Inside a stabilised camera ball, a small motor rolls the zoom camera about its line of sight. Design the bracket behind that motor. Origin at the ball's centre, x sideways, y rearward, z up; mm.

- Cradle: a 6 mm thick side plate, x 18.5 to 24.5. Its rear edge is at y 44, with M3 threads at x 21.5, z 18 and -8.
- Roll motor: 35 across, its rear face at y 44, axis at x -13, z 5. It has four M2.5 threads at radius 9.5 on the diagonals, and its 8 mm hollow shaft must stay open behind.
- Rear shell of the ball: two M3 screws from behind, at x 12, z 17 and -7, need threads in your part.
- Everything stays within 62 of the centre.

Motor and camera weigh 0.25 kg, centred 44 ahead of your part; take 3.4 times that for shocks. The camera's aim must not wander. 80 a year.

Stiffness decides this one. The shock load is 0.25 × 9.81 × 3.4 = 8.3 N, and 44 mm ahead it twists the bracket with 370 N mm. Over the 31.5 mm from cradle to motor axis, a 40 × 5 mm strip of aluminium turns by about 0.017 degrees. At 3 mm it would turn about four and a half times as far.

The 5 mm also gives the shell's M3 screws enough thread in the plate itself, with no nuts to hold inside a closed ball.

It is one flat piece of 6061. The laser cuts the outline and the 8 mm hole behind the hollow shaft; the screw holes are drilled and tapped in a jig, so that the motor sits true to the cradle. It is then tumbled, and needs no coating inside the ball.

The end round the motor is a half circle of 20 mm radius. Square corners there would reach 64 mm from the ball's centre and touch its wall.

The model, in build123d:

```python
"""Cradle back."""

from collections import namedtuple
from build123d import *

PITCH = {2: 0.4, 2.5: 0.45, 3: 0.5, 4: 0.7, 5: 0.8, 6: 1}  # ISO metric coarse
CLEAR = {2: 2.4, 2.5: 2.9, 3: 3.4, 4: 4.5, 6: 6.6}  # ISO 273 medium
DRIVE_BORE = 8
TILT_FACE_X = 24.5
DAY_XZ = (-13, 5)
CRADLE_T = 6
CRADLE_BACK = 44
CRADLE_SCREWS = [(12, 17), (12, -7)]
BACK_SCREWS_Z = (18, -8)
BENCH_SCREWS_Z = (25, -25)
BACK_T = 5
BACK_R = 20
ROLL_SCREW_R = 9.5
ALONG_Y = Rot(-90, 0, 0)  # along +Y


def facing(heading, lean=0):
    """The unit vector that points to a heading, raised by lean."""
    return Vector(1, 0, 0).rotate(Axis.Y, -lean).rotate(Axis.Z, heading)


def ring(radius, count, start=0):
    return [tuple(facing(start + 360 * k / count) * radius)[:2] for k in range(count)]


def moved(points, x, y):
    return [(u + x, v + y) for u, v in points]


ROLL_SCREWS = ring(ROLL_SCREW_R, 4, 45)
CRADLE_X = TILT_FACE_X - CRADLE_T / 2
BACK_SCREWS, BENCH_SCREWS = ([(CRADLE_X, z) for z in heights] for heights in (BACK_SCREWS_Z, BENCH_SCREWS_Z))


def rearward(points, y):
    """Places on a plane across the ball, their Z rearward (+Y)."""
    return [Pos(x, y, z) * ALONG_Y for x, z in points]


CUT = Mode.SUBTRACT
Drilling = namedtuple("Drilling", "place d depth thread")  # runs along -Z of its place; thread: the depth tapped


def rod(d, z0, z1, mode=Mode.ADD):
    with Locations((0, 0, (z0 + z1) / 2)):
        Cylinder(d / 2, abs(z1 - z0), mode=mode)


def bore(d, z0, z1):
    rod(d, z0, z1, CUT)


def holes(places, d, depth, thread=0):
    return [Drilling(place, d, depth, thread) for place in places]


def drill(drillings):
    for hole in drillings:
        with Locations(hole.place):
            bore(hole.d - PITCH[hole.d] if hole.thread else hole.d, 0, -hole.depth)
            if hole.thread:
                bore(hole.d, 0, -hole.thread)


def pierce(points, d):
    with Locations(*points):
        Circle(d / 2, mode=CUT)


BACK_HOLES = [
    *holes(rearward(BACK_SCREWS, CRADLE_BACK + BACK_T), CLEAR[3], BACK_T),
    *holes(rearward(moved(ROLL_SCREWS, *DAY_XZ), CRADLE_BACK + BACK_T), CLEAR[2.5], BACK_T),
    *holes(rearward(CRADLE_SCREWS, CRADLE_BACK + BACK_T), 3, BACK_T, BACK_T),
]


def cradle_back_blank():
    with BuildSketch() as blank:
        with Locations(DAY_XZ):
            Circle(BACK_R)
            Rectangle(TILT_FACE_X - DAY_XZ[0], 2 * BACK_R, align=(Align.MIN, Align.CENTER))
        pierce([DAY_XZ], DRIVE_BORE)
    return blank.sketch


with BuildPart() as back:
    extrude(Plane.XZ.offset(-CRADLE_BACK) * cradle_back_blank(), BACK_T, dir=(0, 1, 0))
    drill(BACK_HOLES)

result = back.part
```
